Two sliding latches hold the liquid tank of a flying sprayer, one at the middle of each long side. Sizes are in mm: x outward from the tank's middle, heights from the ceiling of the tank's notch.

- The ceiling rests on the latch. It runs from x = 46 to 53.7 and is 28 wide. The notch is open below. Above the ceiling the tank narrows evenly to x = 43 at its top, 78 higher, where its edge is rounded by 6.
- The tank is pushed up from below and must move the latch aside by itself, even off-centre.
- The latch slides in a tunnel 16.5 wide, from 9 below the ceiling to 0.3 above it. The tunnel runs from x = 60.3 to an end wall at x = 100.
- A 5 mm spring, 24.5 long with the latch shut, sits 1.5 deep in that wall, 4 to one side of the middle. A 6 × 2.5 magnet lies flush in it, 4 to the other side, to hold the latch open.
- A thumb slider is fixed from below by an M3 screw at x = 73.
- A hard landing puts 100 N on each latch.
- 300 a year, splashed with cleaning liquids.

Shut, the bar reaches from x = 46.8 to 89.5 mm and holds the tank over 6.9 mm. It can slide back 10.5 mm to the end wall, which takes its nose 3.6 mm clear of the tank.

It is 16 mm wide and 9 mm high. The landing load bears on it with 0.9 MPa. With 10 mm of overhang it bends with about 1 N·m / 216 mm³ = 4.6 MPa, or 5 MPa where the mark's recess leaves 200 mm³, so sintered PA12 is ample and metal is not needed.

The underside of the nose slopes back by 4 mm over 7 mm, to x = 50.8. The tank's top edge is at 43, so a tank that comes up as much as 7.8 mm off-centre pushes the latch aside and does not catch on it. Further off, its top can land on the flat underside and stop there; it must then be moved toward the middle. On the way up, two ribs in the pod lead the tank to the middle. It needs them, as the latch's travel lets the ceiling pass only up to 3.6 mm off-centre.

In the tail, a 12.5 mm deep hole takes the rest of the spring, and beside it a shallow seat takes a second magnet. Side by side, they leave the full travel free. A 4 mm hole takes a threaded insert for the slider's screw.

A latch that the tank pushes aside springs back, but one that was slid wide open stays on its magnet when the tank is in again. It then holds nothing, and the tank can drop in flight. So the bar has a red mark on its underside, 6 mm square, from x = 61 to 67, just ahead of the slider. With the latch shut, the tunnel's floor hides it. The slider's slot in that floor starts at x = 69, so red shows there as soon as the latch is more than 2 mm open, and the whole mark shows when it is wide open. The mark is two-part epoxy paint in a recess 0.5 mm deep, where it doesn't rub on the floor.

The mark warns, but it doesn't shut the latch, and it is seen only from below. The manual's writer is therefore asked for this line: before the sprayer is hung under the aircraft, slide both latches shut until no red shows, then pull on the tank before take-off.

CAD program (OpenSCAD, mm):

```openscad
// Tank latch. x counts from the tank's middle; the ceiling of the tank's notch, on the latch's top, is at z = -127.

$fn = 96;

eps = 0.01;
BOND = 0.1;  // glue gap on a diameter
INSERT_D = 4;  // M3
MAGNET = [6, 2.5];
LATCH_X = [46.8, 89.5];
LATCH_HALF = 8;
LATCH_Z = [-136, -127];
LATCH_KNOB = 73;
LATCH_TRAVEL = 10.5;
LATCH_SPRING = [0.45, 5, 24.5, 33];
LATCH_SIDE = 4;  // spring and magnet lie side by side; the magnets, 7 N, hold a latch wide open against the spring's 4
LATCH_SEAT = 1.5;
LATCH_MID = (LATCH_Z[0] + LATCH_Z[1]) / 2;
MARK_AT = 64;  // painted red; the slider's slot shows it unless the latch is shut
MARK_SIDE = 6;
MARK_DEPTH = 0.5;

// A cutter from z0 to z1 that overlaps the face at z0.
module hole(d, z0, z1) {
    translate([0, 0, z0 - eps])
        cylinder(d = d, h = z1 - z0 + eps);
}

// In a face at x, blind holes towards -x for the spring and the magnet.
module latch_seats(x, depth) {
    translate([x, -LATCH_SIDE, LATCH_MID])
        rotate([0, -90, 0])
            hole(LATCH_SPRING[1] + 0.6, 0, depth);
    translate([x, LATCH_SIDE, LATCH_MID])
        rotate([0, -90, 0])
            hole(MAGNET[0] + 2 * BOND, 0, MAGNET[1]);
}

module tank_latch() {
    nose = LATCH_X[0];
    tail = LATCH_X[1];
    low = LATCH_Z[0];
    high = LATCH_Z[1];

    difference() {
        rotate([90, 0, 0])
            linear_extrude(height = 2 * LATCH_HALF, center = true)
                polygon([
                    [nose + 4, low],
                    [tail, low],
                    [tail, high],
                    [nose, high],
                    [nose, high - 2]
                ]);

        latch_seats(tail, LATCH_SPRING[2] - LATCH_TRAVEL - LATCH_SEAT);

        translate([LATCH_KNOB, 0, 0])
            hole(INSERT_D, low, high + eps);

        // the recess keeps the paint off the tunnel's floor
        translate([MARK_AT, 0, low])
            cube([MARK_SIDE, MARK_SIDE, 2 * MARK_DEPTH], center = true);
    }
}

tank_latch();
```
